A robot's last axis is driven through a row of three spur gears in the wrist. The outer two are given; the middle one is wanted.

1. Outer gears: module 2.5, 20 teeth, 16 mm wide, one on each side, each 65 mm from the middle axis. They lie from z = 5 to 21, measured from the floor of the gear room.
2. The middle gear turns on one ball bearing, 42 mm outside and 13 wide, from z = 6 to 19. Its inner ring is fixed; nothing else guides the gear.
3. Room: 47 mm radius, from z = 0 to the cover at z = 23.
4. Each mesh carries 0.9 kN in normal work and 2.2 kN at peak, reversing.
5. Lubrication is grease, renewed at service.
6. Quantity: 300 a year.

An idler doesn't change the ratio, so its tooth count is free to suit the distance: 2 × 65 / 2.5 - 20 = 32. That makes it 85 mm across the tips, inside the 47 mm radius.

Every tooth is loaded on one flank by the driver and on the other by the driven gear, so its root bends both ways each turn. At peak that is roughly 2,200 / (16 × 2.5) × 2.5 = 140 MPa. Case-hardened 16MnCr5, hobbed, bears it at the full 16 mm width.

Here the outer ring turns against its load and would creep in a loose seat. The bore is therefore 41.98 mm, a light press. It is 14 mm deep, which puts the bearing near the middle of the teeth, and ends at a lip with a 36 mm hole. The lip locates the gear from one side, and the press fit holds it from the other. Nearly 16 mm of rim remains under the teeth.

CAD program (FreeCAD, mm):

```python
"""Idler gear. Here z = 0 is its lower face, 5 mm above the floor of the gear room."""

import math
import FreeCAD as App
import Part
from FreeCAD import Vector


def polar(radius, angle, level=0):
    return Vector(radius * math.cos(math.radians(angle)), radius * math.sin(math.radians(angle)), level)


O = Vector(0, 0, 0)
Z = Vector(0, 0, 1)
BEARING_FIT = 0.01
LEAD_IN = 0.5
BEARINGS = {"6302": (15, 42, 13)}
FORK_GEARS = {"module": 2.5, "idler": 32, "wide": 16}


def half_tooth(module, teeth, radius):
    """Half the angle of a 20 degree involute tooth at a radius, with its share of the backlash."""
    base = module * teeth / 2 * math.cos(math.radians(20))
    involute = lambda angle: math.tan(angle) - angle
    return math.degrees((math.pi / 2 - BACKLASH) / teeth + involute(math.radians(20)) - involute(math.acos(min(base / radius, 1))))


BACKLASH = 0.06  # of the module, off each tooth


def spur(blank, module, teeth, start, end):
    """Cuts involute teeth along z into a blank, one tooth on +x."""
    pitch = module * teeth / 2
    root, tip = pitch - 1.25 * module, pitch + 1.3 * module
    foot = pitch * math.cos(math.radians(20))
    a, b = [[polar(r, middle + side * half_tooth(module, teeth, r), start) for r in (root, foot, (foot + tip) / 2, tip)]
            for middle, side in ((0, 1), (360 / teeth, -1))]
    edges = [
        Part.LineSegment(a[0], a[1]).toShape(),
        Part.Arc(a[1], a[2], a[3]).toShape(),
        Part.LineSegment(a[3], b[3]).toShape(),
        Part.Arc(b[3], b[2], b[1]).toShape(),
        Part.LineSegment(b[1], b[0]).toShape(),
        Part.LineSegment(b[0], a[0]).toShape(),
    ]
    gap = Part.Face(Part.Wire(edges)).extrude(Vector(0, 0, end - start))
    return blank.cut([gap.rotated(O, Z, k * 360 / teeth) for k in range(teeth)])


def tip_d(module, teeth):
    return module * (teeth + 2)


def bearing_seat(size, pressed=False):
    """Diameter and depth of a bearing's seat: H7 for an outer ring that stands to its load, tight for one that turns."""
    return BEARINGS[size][1] + (-2 if pressed else 1) * BEARING_FIT, BEARINGS[size][2]


module, teeth, wide = FORK_GEARS["module"], FORK_GEARS["idler"], FORK_GEARS["wide"]
tip = tip_d(module, teeth) / 2
seat_d, seat_depth = bearing_seat("6302", pressed=True)
seat = seat_d / 2
shoulder = seat_depth + 1

# (radius, level) corners of the blank, with its bearing seat and through hole
profile = [
    (seat + LEAD_IN, 0),
    (seat, LEAD_IN),
    (seat, shoulder),
    (36 / 2, shoulder),
    (36 / 2, wide),
    (tip - LEAD_IN, wide),
    (tip, wide - LEAD_IN),
    (tip, LEAD_IN),
    (tip - LEAD_IN, 0),
]
points = [Vector(r, 0, z) for r, z in profile]
blank = Part.Face(Part.makePolygon(points + points[:1])).revolve(O, Z, 360)
blank.rotate(O, Z, 180 / teeth)  # puts the seam in a gap, so that no tooth is split
gear = spur(blank, module, teeth, 0, wide)

result = gear
Part.show(result)
```
